This part joins a crank drive to the two posts it hangs from. Datum: machine centre, height of the crank's axis, rear face of the posts; y runs backwards.

- Posts: steel tubes 63.5 mm wide at x = ±82, from z = 47 upwards.
- Behind it, an upright gearbox cheek at x = -91 to -78.5, z = -58 to 181, carrying the 18 kg drive.
- Crank: axis at y = 74, swept radius 81.5, x = 26 to 45. Its rod, 26 mm across corners, rises at x = 60.5; its lower end swings forward to y = -2, and up to z = 90 the rod comes within 13 mm of the posts' rear face. Rod force 750 N.
- Two M12x1 sensors at x = -98 and -120, z = 0, pointing back.
- A guard on top at z = 181, with M5 screws at x = -60, 10 and 115.
- An M4 cable mount at x = -62, z = -46.

200 a year; posts and cheek are mild steel.

Everything here meets in one plane, so a flat plate welded to posts and cheek is enough. I cut it by laser from 12.7 mm S235, 272 mm wide and 239 mm high, level with the cheek at both ends.

The hole for the sensor at x = -98 comes within 0.8 mm of the cheek's left face, so a weld there would run into it. So I leave out the cheek's weld on that side from z = -15 to 15. It stops 9 mm short of the hole above and below, and 209 of its 239 mm remain; the weld on the cheek's right side runs the full height.

The thickness is set by the top edge, where the guard's three M5 threads go in 10 mm deep; 12.7 mm leaves almost 4 mm on each side of them. It also gives the M12x1 sensors long threads to be adjusted in.

The crank sweeps through the plate's plane up to z = 54, since its 81.5 mm radius reaches past the rear face, 61.4 mm from the axis. So right of the centre the plate stops at z = 62.5. A slot 32 mm wide goes on up to z = 117.5 for the leaning rod. The inner corner at the crank has a 20 mm radius, to keep stress down where the section changes.

The M12x1 and M4 threads are tapped after welding and stress relief, so that heat can't spoil them. The three M5 threads can't wait for that: the posts rise about 170 mm above the top edge, and their rear face is only 6.35 mm from the threads' axes, so no drill chuck gets in at x = -60 and 115. They are drilled and tapped before welding, plugged with screws while the plate is welded, and cleaned after stress relief with a hand tap in a long extension, at most 10 mm thick.

The model, in FreeCAD:

```python
"""Saddle plate. Cut away on the right, where the crank and the rod swing."""

from math import sqrt

import FreeCAD as App
import Part
from FreeCAD import Vector

Y, Z = Vector(0, 1, 0), Vector(0, 0, 1)
PLATE_13 = 12.7
PITCH = {3: 0.5, 4: 0.7, 5: 0.8, 6: 1, 8: 1.25, 10: 1.5, 12: 1.75, 16: 2}
SADDLE_TIE = (-62, 597)
PIVOT_Y = 650
PIVOT_Z = 1060
SADDLE_PLATE_W = 272
SADDLE_PLATE_ZS = (585, 824)
WORM_50 = dict(centres=50, worm=28, low=60, high=84, length=120, hub=92, face=43.5, bore=25, key=(8, 7, 4), spigot=70, circle=85, thread=8, flange=80)
CRANK_R, ROD_L, ROD_X, CRANK_Y = 57.5, 380, 60.5, 963
ROCKER_PIN = (300, 20)
CRANK_Z = PIVOT_Z + ROCKER_PIN[1] - sqrt((ROD_L + CRANK_R) ** 2 - (CRANK_Y - PIVOT_Y - ROCKER_PIN[0]) ** 2)  # height of the crank's axis above the floor
LIFT_X = -35
CAM_L = 22
CAM_T = 10
CAM_XS = [LIFT_X - WORM_50["hub"] / 2 - i * CAM_L for i in range(2)]
LIFT_SENSOR_XS = [x - CAM_L + CAM_T / 2 for x in CAM_XS]
SHIELD_SCREW_XS = (-60, 10, 115)
ROD_SLOT_W = 32


def across(width, middle=0):
    return middle - width / 2, middle + width / 2


def drill(shape, d, points, way, depth):
    for point in points:
        shape = shape.cut(Part.makeCylinder(d / 2, depth, Vector(*point), way))
    return shape


def core_size(d, pitch):
    return round(d - pitch + 0.01, 1)


def tap(shape, d, points, way, depth):
    """A blind thread, over a core hole that is three pitches deeper."""
    pitch = PITCH[d]
    shape = drill(shape, core_size(d, pitch), points, way, depth + 3 * pitch)
    return drill(shape, d, points, way, depth)


def outline(*corners):
    """A face in the XZ plane through square corners (x, z, radius)."""
    points = [Vector(x, 0, z) for x, z, _ in corners]
    arcs = []
    for i, (_, _, radius) in enumerate(corners):
        point = points[i]
        back = (points[i - 1] - point).normalize()
        ahead = (points[(i + 1) % len(points)] - point).normalize()
        middle = point + (back + ahead) * (radius * (1 - sqrt(0.5)))
        arcs.append((point + back * radius, middle, point + ahead * radius))
    edges = []
    for i, arc in enumerate(arcs):
        edges.append(Part.LineSegment(arcs[i - 1][2], arc[0]).toShape())
        edges.append(Part.Arc(*arc).toShape())
    return Part.Face(Part.Wire(edges))


(left, right), (low, high) = across(SADDLE_PLATE_W), (z - CRANK_Z for z in SADDLE_PLATE_ZS)
(near, far), crank, rod = across(ROD_SLOT_W, ROD_X), CRANK_R + 5, CRANK_R + 60

plate = outline((left, low, 5), (0, low, 5), (0, crank, 20), (near, crank, 5), (near, rod, 8), (far, rod, 8), (far, crank, 5), (right, crank, 5), (right, high, 5), (left, high, 5)).extrude(Y * PLATE_13)
plate = drill(plate, 12, [(x, 0, 0) for x in LIFT_SENSOR_XS], Y, PLATE_13)  # sensors M12 x 1; no weld on the cheek's left side from z = -15 to 15
plate = drill(plate, 4, [(SADDLE_TIE[0], 0, SADDLE_TIE[1] - CRANK_Z)], Y, PLATE_13)
plate = tap(plate, 5, [(x, PLATE_13 / 2, high) for x in SHIELD_SCREW_XS], -Z, 10)

result = plate
Part.show(result)
```
